Under each tail boom of a parachute-landed aircraft hangs a hollow skid of 2 mm ABS, and two of these parts inside it join the shell to its posts. Inside, the shell is 396 mm long and 40 mm wide with fully round ends. Two upright 25.4 mm aluminium tubes pass through, 70 mm ahead of and behind the middle. When the aircraft leans over on landing, one skid takes 750 N sideways at its sole, which puts about 1,050 N on the lower of its two ribs, and it may bear 1 kN upward. The ground may be wet. An aircraft has four, which makes 24 a year.

This rib passes load from a thin plastic shell into two tubes, so it needs glue area on both. Plywood 9 mm thick bonds to ABS and aluminium alike, and the laser cuts the whole outline with both holes in one go. It chars the edges, which are the very faces that take the glue, so they are sanded back to clean wood before bonding.

The outline is 395.8 × 39.8 mm, 0.1 mm inside the shell all round for the glue. The holes are 25.5 mm and leave 7 mm of wood beside each tube.

Thickness sets the bond. Each hole offers π × 25.4 × 9 = 718 mm², so 1 kN upward over the four joints of a skid is 0.35 MPa in the glue. Sideways, half of 1,050 N on a tube presses the wood with 525 / (25.4 × 9) = 2.3 MPa.

There are no lightening holes: the part is small, and the rim beside the tubes is already narrow.

Wet from the ground can reach the rib through the drain hole in the skid's sole. It would swell bare wood and part plies that are held by indoor glue. So the rib is cut from plywood with weatherproof glue, class 3 of EN 314-2, and both faces are sealed with two coats of epoxy before the edges are sanded. The sanding takes off any runs, and the glue of the joints then seals the edges.

CAD program (build123d, mm):

```python
"""Skid rib, of weatherproof plywood. Both faces are sealed with epoxy; the edges stay bare for the glue."""

import math
from build123d import *

Z = Vector(0, 0, 1)
BOND = 0.1  # glue line
LOW = (Align.CENTER, Align.CENTER, Align.MIN)
POST_HOLE = 25.5
SKID_Y = 370
SKID_L = 400
SKID_POSTS_Y = (300, 440)
TAIL_T = 44
TAIL_WALL = 2
FIN_RIB_T = 9


def way(degrees):
    return Vector(math.cos(math.radians(degrees)), math.sin(math.radians(degrees)))


def on(point, out=Z, across=None):
    """A place whose z points out of the face."""
    return Location(Plane(Vector(point), x_dir=across, z_dir=out))


def lever(a, radius_a, b, radius_b):
    """Two circles and the tangents between them."""
    a, b = Vector(a), Vector(b)
    along = math.degrees(math.atan2((b - a).Y, (b - a).X))
    side = math.degrees(math.acos((radius_a - radius_b) / (b - a).length))
    p = [c + way(along + turn) * r for c, r, turn in ((a, radius_a, side), (a, radius_a, 180), (a, radius_a, -side), (b, radius_b, -side), (b, radius_b, 0), (b, radius_b, side))]
    return Face(Wire([Edge.make_three_point_arc(*p[:3]), Edge.make_line(p[2], p[3]), Edge.make_three_point_arc(*p[3:]), Edge.make_line(p[5], p[0])]))


def pull(section, plane, start, end, mode=Mode.ADD):
    """Extrudes a section that lies in the plane from start to end along its normal."""
    return extrude([plane.offset(start) * face for face in section.faces()], amount=end - start, dir=plane.z_dir, mode=mode)


def drill(points, out, diameter, depth, pointed=False):
    with Locations(*(on(p, out) for p in points)):
        Cylinder(diameter / 2, depth, align=(Align.CENTER, Align.CENTER, Align.MAX), mode=Mode.SUBTRACT)
    if pointed:
        with Locations(*(on(Vector(p) - out * depth, -out) for p in points)):
            Cone(diameter / 2, 0, 0.3 * diameter, align=LOW, mode=Mode.SUBTRACT)


def at_z(points, z):
    return [(x, y, z) for x, y in points]


def plate(section, thickness, holes=()):
    """A flat piece on z = 0; holes: (points, diameter)."""
    with BuildPart() as part:
        pull(section, Plane.XY, 0, thickness)
        for points, diameter in holes:
            drill(at_z(points, thickness), Z, diameter, thickness)
    return part.part


holes = [([(0, y - SKID_Y) for y in SKID_POSTS_Y], POST_HOLE)]

r = TAIL_T / 2 - TAIL_WALL - BOND

result = plate(lever((0, TAIL_T / 2 - SKID_L / 2), r, (0, SKID_L / 2 - TAIL_T / 2), r), FIN_RIB_T, holes)
```
